This slider carries a toy robot's foot to and fro, 8 mm each way. The same piece, turned half round, must serve the other side; 100,000 a year. Datum: x from the robot's mid-plane, y from mid-stroke, z from the floor.

- Crank axis z 81, throw 8 mm; its 5.2 mm pin works at x 40.5–43.3.
- Two fixed 2.5 mm steel rods along y, at (x, z) 27, 72.2 and 39.4, 97.5.
- The body's floor, 1.5 mm thick at z 67–68.5, lies between x 22.8 and 40.2; beside it are slots at 18.2–22.8 and 40.2–43.8.
- The foot's top is at z 57.5, with an opening x 28.6–43.4, y ±13.2. Two 2 mm cross pins hold the leg at y ±9, z 51.
- A swinging plate's fork, 3 mm thick at x 51.4–54.4 with a 7.3 mm jaw, rides on the leg at z 60. The body's skirt there ends at z 62.5.
- Force: 3 N walking, 20 N with the foot held at mid-stroke.

The crank needs an upright slot, so the leg is built on a 2 mm plate at x 41–43. The slot is 5.45 mm wide and gives the pin 0.7 mm beyond its throw at each end. Guide bores of 2.75 mm go through end walls 42 mm apart over their outer faces, a long base against tilting under the crank's push.

The end walls straddle the body's floor. A window 3.3 mm high in each lets the floor pass, and only the plate and two narrow posts go through the slots.

The pin for the fork has just 5 mm between foot and skirt, so a round 7 mm pin won't go in. I keep its 7 mm width, which the fork uses, and flatten it to 3.4 mm high. A wider head keeps the fork on.

Below, two tubes take the cross pins. The leg is moulded in ABS; two slides form the bores, the windows and the bare length of the pin.

The part in FreeCAD (millimetres):

```python
"""Leg. East leg as drawn; turned half round it is the west one. Only its neck and pin show."""

import math
import FreeCAD as App
import Part
from FreeCAD import Vector

X, Y, Z = "XYZ"
SIDES = (1, -1)  # toward +y and -y; east is +x, the robot's own left
DRAFT = 0.6  # ribs, bosses and bores
FOOT_X = 36
BOOT_Z = 57.5
HUB_HALF = 7
PIN_D = 2
TANG_PINS = [(-9, 51), (9, 51)]
CRANK_Z = 81
THROW = 8
CRANK_PIN_D = 5.2
NECK_POST = (19, 22)
NECK_HALF = 21
LEG_PLATE = (41, 43)
NECK_WINDOW = (66.2, 69.5)
ROD_D = 2.5
RODS = [(27, 72.2), (39.4, 97.5)]
LEG_PIN_Z = 60
LEG_PIN_D = 7
LEG_PIN_T = 3.4
LEG_PIN_X = (50.7, 55)


def tan(degrees):
    return math.tan(math.radians(degrees))


def polygon(corners, inset=0):
    """Corners are (u, v) or (u, v, radius); inset moves the whole outline inward."""
    area = sum(a[0] * b[1] - a[1] * b[0] for a, b in zip(corners, [*corners[1:], corners[0]]))
    corners = list(corners if area > 0 else corners[::-1])
    bends = []
    for a, b, c in zip([corners[-1], *corners], corners, [*corners[1:], corners[0]]):
        n = Vector(a[1] - b[1], b[0] - a[0], 0)
        m = Vector(b[1] - c[1], c[0] - b[0], 0)
        n.normalize()
        m.normalize()
        point, inward = Vector(b[0], b[1], 0), (n + m) * (1 / (1 + n.dot(m)))
        if len(b) > 2:
            centre, r = point + inward * b[2], b[2] - inset
            middle = centre - (n + m) * (r / (n + m).Length)
            bends.append([centre - n * r, middle, centre - m * r])
        else:
            bends.append([point + inward * inset])
    edges = []
    for bend, following in zip(bends, [*bends[1:], bends[0]]):
        if len(bend) > 1:
            edges.append(Part.Arc(*bend).toShape())
        edges.append(Part.LineSegment(bend[-1], following[0]).toShape())
    return Part.Wire(edges)


def rectangle(u0, u1, v0, v1, r=0):
    return [(u, v, r) if r else (u, v) for u, v in ((u0, v0), (u1, v0), (u1, v1), (u0, v1))]


def centred(at, w, h, r=0):
    return rectangle(at[0] - w / 2, at[0] + w / 2, at[1] - h / 2, at[1] + h / 2, r)


def slot(size, inset=0):
    """Size is the two arc centres and the width."""
    a, b, r = Vector(*size[0], 0), Vector(*size[1], 0), size[2] / 2 - inset
    end = (b - a) * (r / (b - a).Length)
    side = Vector(-end.y, end.x, 0)
    return Part.Wire([
        Part.LineSegment(a - side, b - side).toShape(),
        Part.Arc(b - side, b + end, b + side).toShape(),
        Part.LineSegment(b + side, a + side).toShape(),
        Part.Arc(a + side, a - end, a - side).toShape(),
    ])


def both_sides(corners):
    """The right half of an outline, with its mirror image."""
    return [*corners, *((-c[0], *c[1:]) for c in corners[::-1] if c[0])]


def along(axis, length):
    return Vector(*[length * (axis == a) for a in (X, Y, Z)])


def plane(axis, at):
    """Sketch plane square to an axis: (y, z) on X, (x, z) on Y."""
    turn = {X: App.Rotation(Vector(1, 1, 1), 120), Y: App.Rotation(Vector(1, 0, 0), 90)}[axis]
    return App.Placement(along(axis, at), turn)


def prism(corners, axis, start, end, taper=0, outline=polygon):
    """The outline extruded from start to end, narrowing by the taper."""
    base = outline(corners)
    base.Placement = plane(axis, start)
    if not taper:
        return Part.Face(base).extrude(along(axis, end - start))
    tip = outline(corners, abs(end - start) * tan(taper))
    tip.Placement = plane(axis, end)
    return Part.makeLoft([base, tip], True, True)


def post(at, d, axis, start, end, taper=0):
    """A round boss or core pin of diameter d at its start."""
    length = abs(end - start)
    r0, r1 = d / 2, d / 2 - length * tan(taper)
    # Built from the low end up, which keeps the seam of a boss inside its rib
    if end < start:
        start, r0, r1 = end, r1, r0
    seat = plane(axis, start).multVec(Vector(*at, 0))
    if taper:
        return Part.makeCone(r0, r1, length, seat, along(axis, 1))
    return Part.makeCylinder(r0, length, seat, along(axis, 1))


def drilled(at, d, axis, start, end, taper=0, lead=0.3):
    """A hole with a lead-in at its start."""
    way = math.copysign(1, end - start)
    return post(at, d, axis, start, end, taper).fuse(post(at, d + 2 * lead, axis, start, start + way * (lead + 0.1), 45))


def leg_bores(way):
    """Through one end wall: the two guide bores, and the window that the housing's floor passes."""
    ends = way * (NECK_HALF + 1), way * (NECK_HALF - 3.5)
    return [*(drilled(at, ROD_D + 0.25, Y, way * NECK_HALF, ends[1]) for at in RODS),
            prism(rectangle(NECK_POST[1], LEG_PLATE[0], *NECK_WINDOW), Y, *ends, DRAFT)]


inner, outer = LEG_PLATE
floor, top = BOOT_Z + 0.1, RODS[1][1] + 4
plate = prism(both_sides([(13, 46.5, 3), (13, floor), (NECK_HALF, floor), (NECK_HALF, top, 1)]), X, inner, outer)
neck = both_sides([(NECK_HALF, floor), (NECK_HALF, RODS[0][1] + 3.2), (NECK_HALF - 2.6, RODS[0][1] + 3.2), (NECK_HALF - 2.6, floor + 1.8)])
parts = [prism(neck, X, inner, NECK_POST[0], DRAFT)]
parts += [prism(centred((s * (NECK_HALF - 1.5), RODS[1][1]), 3, 6, 1), X, inner, RODS[1][0] - 3, DRAFT) for s in SIDES]
parts += [post(at, 5.2, X, inner, FOOT_X - HUB_HALF, DRAFT) for at in TANG_PINS]
parts += [prism(rectangle(y - 1, y + 1, z, floor + 1), X, inner, FOOT_X - HUB_HALF, DRAFT) for y, z in TANG_PINS]

# Pin for the side plate's fork, on a flat web; its head keeps the fork on
parts += [prism(((-reach, LEG_PIN_Z), (reach, LEG_PIN_Z), d), X, start, end, DRAFT, slot)
          for reach, d, start, end in ((4.2, LEG_PIN_T + 0.3, outer, LEG_PIN_X[0]), (3.8, LEG_PIN_T + 0.1, LEG_PIN_X[1], LEG_PIN_X[1] + 1.6))]
pin = post((0, 0), LEG_PIN_D + 1, X, LEG_PIN_X[0], LEG_PIN_X[0] + 0.5, 45).fuse(
    post((0, 0), LEG_PIN_D, X, LEG_PIN_X[0] + 0.5, LEG_PIN_X[1]))
half, edge = LEG_PIN_T / 2, LEG_PIN_T / 2 - LEG_PIN_D * tan(DRAFT)
flats = both_sides([(0, -half), (LEG_PIN_D, -edge), (LEG_PIN_D, edge), (0, half)])
parts.append(pin.common(prism(flats, X, *LEG_PIN_X)).translated(Vector(0, 0, LEG_PIN_Z)))
leg = plate.multiFuse(parts).removeSplitter()

# Upright slot for the crank pin, between two lightening windows
tools = [prism(((0, CRANK_Z - THROW - 0.6), (0, CRANK_Z + THROW + 0.6), CRANK_PIN_D + 0.25), X, inner - 1, outer + 1, outline=slot)]
tools += [prism(rectangle(s * 9, s * 15, 72, 93, 2), X, inner - 1, outer + 1) for s in SIDES]
tools += [post(at, PIN_D + 0.02, X, outer, FOOT_X - HUB_HALF, -DRAFT) for at in TANG_PINS]
tools += [*leg_bores(1), *leg_bores(-1)]

result = leg.cut(tools).removeSplitter()
Part.show(result)
```
